Spray lances on an orchard robot are aimed by hand. Each needs end stops, so that it can't be turned into the machine or the neighbouring lance.

- The lance turns about a round boss, 21 mm in diameter and 14 mm high, on the flat face of a 25 mm square stainless pipe. Datum: the boss's axis and that face.
- The lance is a 14 mm rod with its axis 36 mm above the face. It leaves a 45 mm round swivel body, which begins 20 mm above the face.
- Swing: from 15 degrees below horizontal to 15 degrees past vertical, 120 degrees in all.
- A branch or a hand may push with 100 N at the nozzle, 141 mm from the axis.
- Crop chemicals and constant wetting.
- Left and right lances are mirrored.
- 1,800 a year.

Both stops must keep their angle to each other, so they belong on one piece: a 5 mm plate round the boss with two lugs bent up. Stainless 304 resists the chemicals and welds to the pipe. Laser cutting sets the angle, and a countersink under the bore and two bends finish the part.

The lugs stand 29 to 34 mm from the axis and so clear the swivel body's 22.5 mm radius. They are 41 mm high, 5 mm past the lance's axis. Their edges are placed to meet the rod at −15 and 105 degrees.

A push of 100 N at 141 mm becomes about 380 N at the lug. It acts mostly along the lug's 18 mm width, and the combined bending stress in the upright is at most about 95 MPa. The flat foot below the bend bears more: the push, 33.5 mm above its middle, twists its 18 x 5 mm section with about 12.3 N m. That is about 100 MPa of shear, and with 44 MPa of bending about 180 MPa equivalent. 304 yields at about 210 MPa, so the lug holds, but with little to spare.

The bore is 21.3 mm, which lets the boss centre the plate. But the boss is welded to the pipe all round, to hold the spray's pressure, and a plain bore leaves only 0.15 mm for that bead, so that the plate can't lie on the face. The bore therefore has a chamfer of 3.5 mm at 45 degrees on its underside. That clears a bead of 2.5 mm, and leaves 1.5 mm of the bore to centre the plate. The part is symmetrical about its diagonal, so one version serves left and right.

The model, in FreeCAD:

```python
"""Lance stop. A plate round the pipe's boss, with a lug at each end of the lance's swing."""

import math
import FreeCAD as App
import Part
from FreeCAD import Vector

BRACKET_T = 5
BOSS_D = 21
BOSS_L = 14
LANCE_SWING = (-15, 105)
BANJO_W = 32
LANCE_D = 14
SPINDLE_COLLAR = 6
BEAD_ROOM = 3.5  # chamfer under the bore, for the weld bead round the boss


def rounded(shape, x, y, radius):
    """The shape with its upright edge at (x, y) filleted."""
    edges = [e for e in shape.Edges
             if abs(e.BoundBox.ZLength - BRACKET_T) < 0.01
             and math.hypot(e.CenterOfMass.x - x, e.CenterOfMass.y - y) < 0.01]
    return shape.makeFillet(radius, edges)


def bent(base, r, top, t, radius, y):
    """The section, at y, of a sheet t thick that runs out from base to r and bends up to top; radius is the inner one."""
    outer = radius + t
    cx, cz = r - outer, outer  # middle of the bend
    k = math.sqrt(0.5)
    p = [Vector(base, y, 0), Vector(cx, y, 0), Vector(r, y, cz), Vector(r, y, top),
         Vector(r - t, y, top), Vector(r - t, y, cz), Vector(cx, y, t), Vector(base, y, t)]
    edges = [
        Part.LineSegment(p[0], p[1]).toShape(),
        Part.Arc(p[1], Vector(cx + outer * k, y, cz - outer * k), p[2]).toShape(),
        Part.LineSegment(p[2], p[3]).toShape(),
        Part.LineSegment(p[3], p[4]).toShape(),
        Part.LineSegment(p[4], p[5]).toShape(),
        Part.Arc(p[5], Vector(cx + radius * k, y, cz - radius * k), p[6]).toShape(),
        Part.LineSegment(p[6], p[7]).toShape(),
        Part.LineSegment(p[7], p[0]).toShape(),
    ]
    return Part.Face(Part.Wire(edges))


BANJO_MID = SPINDLE_COLLAR + BANJO_W / 2

r, base, swing = 34, 22, math.radians(-LANCE_SWING[0])
edge = -(LANCE_D / 2 + r * math.sin(swing)) / math.cos(swing) - 0.1
back = edge - 18
lug = bent(base, r, BOSS_L + BANJO_MID + 5, BRACKET_T, BRACKET_T, back).extrude(Vector(0, edge - back, 0))

plate = Part.makeBox(base - back, base - back, BRACKET_T, Vector(back, back, 0))
plate = rounded(plate, back, back, 10)
plate = rounded(plate, base, base, 18)
stop = plate.multiFuse([lug, lug.mirror(Vector(0, 0, 0), Vector(1, -1, 0))]).removeSplitter()

mouth = (BOSS_D + 0.3) / 2 + BEAD_ROOM
stop = stop.cut(Part.makeCylinder((BOSS_D + 0.3) / 2, 24, Vector(0, 0, -12)))
stop = stop.cut(Part.makeCone(mouth, 0, mouth))  # the cone's tip ends inside the bore

result = stop
Part.show(result)
```
